A steel ball, 38 mm across and 0.23 kg, hangs below a pool cleaner's tubes in a hollow arm made of two halves. Design the right half. Datum: the ball's centre; "down" is along the tubes, "across" is toward them.
- The arm's stem runs 31 mm across, through the oval holes of inclined fins. They are 18.3 x 12.3 mm at 48 mm down and taper 0.6° a side.
- It stands on the lowest fin, whose top, at 45°, meets the stem's axis 110 mm down. That fin has a slot of 9.3 x 8.9 mm, with a ledge underneath at 123 mm to hook on.
- The left half meets it at the middle plane, with a rebate 1.8 mm deep, its wall 1.55 mm inside the skin at the ball and 1.7 mm at the stem.
- Lifted by the ball with 30 N, 86 mm level distance from the upper fin.
- It gets dropped on paving. Chlorine.
- 30,000 a year.

A drop on paving should bend the arm, not snap it, so the half is moulded in PP, with a 3.1 mm wall.

The ball's pocket leaves 0.1 mm round the steel, so the ballast can hardly move. A neck flows from the pocket into an oval stem that tapers with the fins' holes, 0.15 mm clear a side, and so fits closely only at the end of the push. At the upper fin the stem measures about 17.6 x 11.6 mm. Lifting makes 30 N x 86 mm = 2.6 N·m there, or about 12 MPa.

The stem's heel is cut at 45° and stands on the lowest fin. Below it a stiff leg and a 2 mm springy finger go through the slot, and the finger's barb hooks 0.8 mm under the ledge.

Along the seam runs a tongue 1.6 mm high. Its tip enters the other half's rebate freely; its lower 1 mm is 0.2 mm too wide, and melts into the rebate's wall in ultrasonic welding.

The model, in CadQuery:

```python
"""Right arm shell."""

from math import cos, radians, sin, tan
import cadquery as cq

LEAN, AXIS_Z = 45, 42
CORE_DRAFT = 0.6
FIN_Z = 32.5
FIN_T = 4.8
WEIGHT_U, WEIGHT_V, WEIGHT_R = 164, -95, 22.2
ARM_V, ARM_X, ARM_HALF_T, ARM_BLEND = -64, 9, 6, 10
ARM_NECK = [(116, ARM_V, ARM_X, ARM_HALF_T), (128, -64.5, 9.2, 6.6), (140, -67, 10.5, 9.6), (152, -73.5, 12.5, 15), (164, -83, 14, 19), (178, -94, 10, 13)]  # u, v, half sizes
BALLAST_D, ARM_END_U, ARM_PLAY = 38, 57, 0.15
ARM_WALL = WEIGHT_R - BALLAST_D / 2 - 0.1
SHEAR_H, SHEAR_LEAD, SHEAR_BITE = 1, 0.6, 0.2
TANG_X, TANG_V, TANG_END_U, FINGER_T, FINGER_GAP = 4.5, 4.3, 47, 2, 1.6
LEDGE_U, BARB, BARB_L = 41, 0.8, 3
TUBES = cq.Plane(origin=(0, 0, AXIS_Z), xDir=(-1, 0, 0), normal=(0, cos(radians(LEAN)), sin(radians(LEAN))))


def slope(angle):
    return tan(radians(angle))


def across(outline, half, draft=0):
    """A side outline, drawn out to both sides along X."""
    return cq.Workplane("YZ").polyline(outline).close().extrude(half, both=True, taper=draft)


def smooth(rows, count):
    """Rows at even steps of the first column, on curves through the given ones that never overshoot."""
    rates = [[(q - p) / (b[0] - a[0]) for p, q in zip(a, b)] for a, b in zip(rows, rows[1:])]
    slopes = [rates[0], *([2 * p * q / (p + q) if p * q > 0 else 0 for p, q in zip(a, b)] for a, b in zip(rates, rates[1:])), rates[-1]]
    out = []
    for i in range(count):
        s = rows[0][0] + (rows[-1][0] - rows[0][0]) * i / (count - 1)
        k = max(j for j in range(len(rows) - 1) if rows[j][0] <= s)
        h = rows[k + 1][0] - rows[k][0]
        t = (s - rows[k][0]) / h
        out.append([(1 + 2 * t) * (1 - t) ** 2 * a + t * (1 - t) ** 2 * h * p + t * t * (3 - 2 * t) * b + t * t * (t - 1) * h * q for a, b, p, q in zip(rows[k], rows[k + 1], slopes[k], slopes[k + 1])])
    return out


def oval(half_x, half_y):
    """An ellipse that starts on +Y, whichever axis is the longer, so that a loft through such doesn't twist."""
    circle = cq.Edge.makeCircle(1).rotate(cq.Vector(0, 0, 0), cq.Vector(0, 0, 1), 90)
    disc = cq.Face.makeFromWires(cq.Wire.assembleEdges([circle]))
    return disc.transformGeometry(cq.Matrix([[half_x, 0, 0, 0], [0, half_y, 0, 0], [0, 0, 1, 0]])).outerWire()


def arm_stem(low, high, grow_x, grow_v):
    """The weight arm's stem between two stations; it tapers as the holes in the fins do."""
    sections = []
    for u in (low, high):
        taper = (u - ARM_NECK[0][0]) * slope(CORE_DRAFT)
        sections.append(oval(ARM_X + taper + grow_x, ARM_HALF_T + taper + grow_v).translate(cq.Vector(0, ARM_V, u)))
    return cq.Workplane(obj=cq.Solid.makeLoft(sections, True))


def under_lowest_fin_top():
    block = cq.Workplane().box(60, 120, 60, centered=False).translate((-30, 20, FIN_Z + FIN_T / 2 - 60))
    return cq.Workplane(obj=TUBES.toLocalCoords(block.val()))


FROM_WEIGHT = (0, -WEIGHT_V, -WEIGHT_U)
X_SIDE = cq.Workplane("YZ").rect(400, 400).extrude(50)


def arm(wall):
    """Stem, neck and ball: their outside, or with a wall their hollow."""
    sections = [
        oval(half_x - wall, half_v - wall * 1.1).translate(cq.Vector(0, v - WEIGHT_V, u - WEIGHT_U))
        for u, v, half_x, half_v in smooth(ARM_NECK, 9)[: 8 if wall else 9]
    ]
    club = (
        cq.Workplane(obj=cq.Solid.makeLoft(sections))
        .union(arm_stem(ARM_END_U + 1.6 * wall, ARM_NECK[0][0], -wall, -wall * 1.1).translate(FROM_WEIGHT))
        .union(cq.Workplane().sphere(WEIGHT_R - wall))
    )
    if not wall:
        club = club.faces("%SPHERE").edges("%BSPLINE").fillet(ARM_BLEND)
    return club


def tang():
    """It ends the stem: a stiff leg in the lowest fin, and a springy finger whose barb hooks under that fin."""
    back, hook, tip, root = TANG_V - FINGER_T, LEDGE_U - 0.1, TANG_V + ARM_PLAY + BARB, ARM_END_U - 0.8
    leg = [(-TANG_V, ARM_END_U + 3), (-TANG_V, TANG_END_U + 1), (1 - TANG_V, TANG_END_U), (back - FINGER_GAP, TANG_END_U), (back - FINGER_GAP, root)]
    finger = [(back, root), (back, hook - BARB_L), (TANG_V - 0.6, hook - BARB_L), (tip, hook - 0.6), (tip, hook), (TANG_V, hook), (TANG_V, ARM_END_U + 3)]
    return across([(ARM_V + v, u) for v, u in leg + finger], TANG_X, CORE_DRAFT)


def seam_face(wall):
    """The arm's section at its seam, so far inside its skin."""
    return arm(wall).intersect(X_SIDE).faces("<X").val()


def arm_half():
    """Of tough PP, so that a drop bends the stem and doesn't break it. The halves meet in a shear joint: a tongue with a lead-in on this one, which melts into a rebate in the other."""
    lead = cq.Solid.extrudeLinear(seam_face(ARM_WALL / 2 + 0.1), cq.Vector(-SHEAR_H - SHEAR_LEAD, 0, 0))
    tongue = cq.Solid.extrudeLinear(seam_face(ARM_WALL / 2 - SHEAR_BITE), cq.Vector(-SHEAR_H, 0, 0))
    return (
        arm(0)
        .cut(under_lowest_fin_top().translate(FROM_WEIGHT))  # the stem's heel stands on the lowest fin
        .union(tang().translate(FROM_WEIGHT))
        .intersect(X_SIDE)
        .union(cq.Workplane(obj=lead))
        .union(cq.Workplane(obj=tongue))
        .cut(arm(ARM_WALL))
    )


result = arm_half().mirror("YZ")
```
